The cap closes the rear of an underwater vehicle's battery housing and carries its connections. Seen from outside, x is to the right and y up from the centre.
- Flange: 100 mm across, 72 mm bore, with a 76 × 2 mm O-ring in its face; six M3 screws on a 90 mm circle, at 30° and every 60° on.
- Power connector: M24 × 1.5 at (0, 16).
- Vent, relief valve and switch socket: M10 × 1.5 at radius 29, at 180, 240 and 300°. All four fittings have threads 10 mm long and seal with O-rings on the outer face.
- Zinc anode: one M3 screw at (29, 0); it must not pierce the cap.
- Pressure: 3 MPa from outside, at 300 m in sea water.
- 12 a year.

Pressure bends this disc inward over the 72 mm bore. The moment across a diameter is p·a³/3 = 3 × 36³ / 3 = 46.7 N m. The weakest diameter runs through one M10 port and the M24 hole, and keeps 43 of its 72 mm. At 10 mm thickness that gives 46,700 / (43 × 10² / 6) = 65 MPa. Even doubled at the hole edges it stays well under the roughly 270 MPa at which 6061-T6 yields. Ten millimetres also suits the fittings' threads.

The inner face is plain, because the groove is in the flange: one flat turned face seals. The outer face is flat too, for the fittings' O-rings.

The anode's hole is blind, 7.5 mm deep. The disc is turned, drilled and tapped, then hard anodised against the sea. The coating insulates, so the anode's hole is plugged in the bath: its screw must touch bare metal, or the zinc protects nothing.

The model, in CadQuery:

```python
"""Battery cap."""

import math
import cadquery as cq

CLEAR = {2: 2.4, 2.5: 2.9, 3: 3.4, 4: 4.5, 5: 5.5, 6: 6.6, 8: 9}
PITCH = {2: 0.4, 2.5: 0.45, 3: 0.5, 4: 0.7, 5: 0.8, 6: 1, 8: 1.25, 10: 1.5, 24: 1.5}
TUBE_D = 100
CAP_PCD = 90
CAP_ANGLES = (30, 90, 150, 210, 270, 330)
CAP_T = 10
BATTERY_PORT_R = 29
SOCKET_AT = (0, 16)


def polar(r, angle):
    return r * math.cos(math.radians(angle)), r * math.sin(math.radians(angle))


def turned(points):
    """A half section (radius, z) revolved about z."""
    return cq.Workplane("XZ").polyline(points).close().revolve(360, (0, 0, 0), (0, 1, 0))


def drilled(d, depth, thread=None):
    """A blind hole that runs to -z, with the drill's point; a thread is drawn at its major diameter."""
    core = d - PITCH[d] if thread else d
    mouth = [(d / 2, 0), (d / 2, -thread), (core / 2, -thread)] if thread else [(d / 2, 0)]
    return turned([(0, 0), *mouth, (core / 2, -depth), (0, -depth - 0.3 * core)])


ANODE_DRILL = 7.5
ANODE_THREAD = 6
CAP_HOLES = [polar(CAP_PCD / 2, a) for a in CAP_ANGLES]
BREAK = 0.5
SOCKET_THREAD = 24


def end_cap(d=TUBE_D, thick=CAP_T, holes=CAP_HOLES, ports={}, anode=None):
    """ports: the places of each thread size."""
    cap = (
        cq.Workplane("XY")
        .circle(d / 2)
        .extrude(thick)
        .faces("<Z").edges().chamfer(BREAK)
        .faces(">Z").edges().chamfer(1)
        .faces(">Z").workplane(origin=(0, 0, thick))
        .pushPoints(holes)
        .hole(CLEAR[3])
    )
    for size, places in ports.items():
        # M10 x 1.5 for vent, relief valve and switch socket, M24 x 1.5 for the power connector
        cap = cap.faces(">Z").workplane(origin=(0, 0, thick)).pushPoints(places).hole(size)
    if anode:
        cap = cap.cut(drilled(3, ANODE_DRILL, ANODE_THREAD).translate((*anode, thick)))
    return cap


BATTERY_PORTS, BATTERY_ANODE = [polar(BATTERY_PORT_R, a) for a in (180, 240, 300)], (BATTERY_PORT_R, 0)
BATTERY_CAP = (TUBE_D, CAP_T, CAP_HOLES, {10: BATTERY_PORTS, SOCKET_THREAD: [SOCKET_AT]}, BATTERY_ANODE)

result = end_cap(*BATTERY_CAP)
```
